The copper coils of our servo motor must be kept off the earthed steel teeth, with up to 283 V between them. Design the insulation for one side of one tooth; 1.44 million a year.

Measure from the motor's axis and the tooth's middle plane:
- The tooth's side lies 3.0 mm from the middle plane, between the back of its shoe at 24.1 mm and its root at 34.55 mm. Inside corners are R0.5.
- From there the root slopes 10° toward the axis.
- The slot's middle lies 15° from the tooth's. The core hinges open there for winding, so nothing may cross it.
- The core is 46.2 mm long. End insulators continue its outline for 2.2 mm at each end, up to a ledge.

The coil is wound tightly over the piece, then potted in epoxy.

A single liner for the whole slot would be torn when the core opens, so this one stays on its own side of the slot's middle.

It is 0.25 mm PET film, which withstands several kilovolts and takes little room from the copper. A steel-rule die cuts the blank, and a hot form folds it so that it keeps its shape before winding.

The section has three parts. A 3.3 mm lip runs behind the shoe and on across half of the slot's mouth. The middle follows the tooth's side. A 5.9 mm leg covers the root. Lip and leg both stop about 0.15 mm short of the slot's middle.

At 50.2 mm long, the liner laps each end insulator by 2 mm, so no bare steel edge faces the wire. The ledges are 50.6 mm apart, which leaves 0.2 mm at each end and keeps the film from sliding out.

The model, in build123d:

```python
"""Slot liner."""

import math
from build123d import *

SHEET = 0.35
SHEETS = 132
STACK = SHEET * SHEETS
TOOTH_W = 6
TOOTH_NECK = 24.1  # from the axis to the back of a tooth's shoe
TOOTH_ROOT = 34.55
ROOT_SLOPE = 10
SLOT_CORNER = 0.5
LINER_T = 0.25
LINER_LIP = 3.3
LINER_LEG = 5.9
LINER_LAP = 2  # past each end of the core, over the bobbins
LINER_L = STACK + 2 * LINER_LAP


def turned(point, angle):
    """The point turned about the shaft; a corner radius after x and y is kept."""
    c, s = math.cos(math.radians(angle)), math.sin(math.radians(angle))
    return (point[0] * c - point[1] * s, point[0] * s + point[1] * c, *point[2:])


def slope(angle):
    return math.tan(math.radians(angle))


def outline(points, plane=Plane.XY):
    """A face through corners (x, y) or (x, y, radius)."""
    with BuildSketch(plane) as face:
        Polygon(*[p[:2] for p in points], align=None)
        for radius in sorted({p[2] for p in points if len(p) > 2}):
            corners = [p[:2] for p in points if p[2:] == (radius,)]
            fillet([v for v in face.vertices() if any(math.dist((v.X, v.Y), c) < 1e-5 for c in corners)], radius)
    return face.sketch


def root_corner(inset=0):
    return (TOOTH_ROOT - inset * (slope(ROOT_SLOPE) + 1 / math.cos(math.radians(ROOT_SLOPE))), TOOTH_W / 2 + inset)


def flank(inset=0):
    """The two rounded corners of a tooth's side."""
    return [(TOOTH_NECK + inset, TOOTH_W / 2 + inset, SLOT_CORNER - inset), (*root_corner(inset), SLOT_CORNER - inset)]


def liner_wall(inset):
    """From the lip behind the shoe, along the tooth's side, and out along its root."""
    end = Vector(root_corner()) + Vector(turned((-inset, LINER_LEG), ROOT_SLOPE))
    return [(TOOTH_NECK + inset, TOOTH_W / 2 + LINER_LIP), *flank(inset), (end.X, end.Y)]


with BuildPart() as liner:
    extrude(outline(liner_wall(0) + liner_wall(LINER_T)[::-1]), amount=LINER_L / 2, both=True)

result = liner.part
```
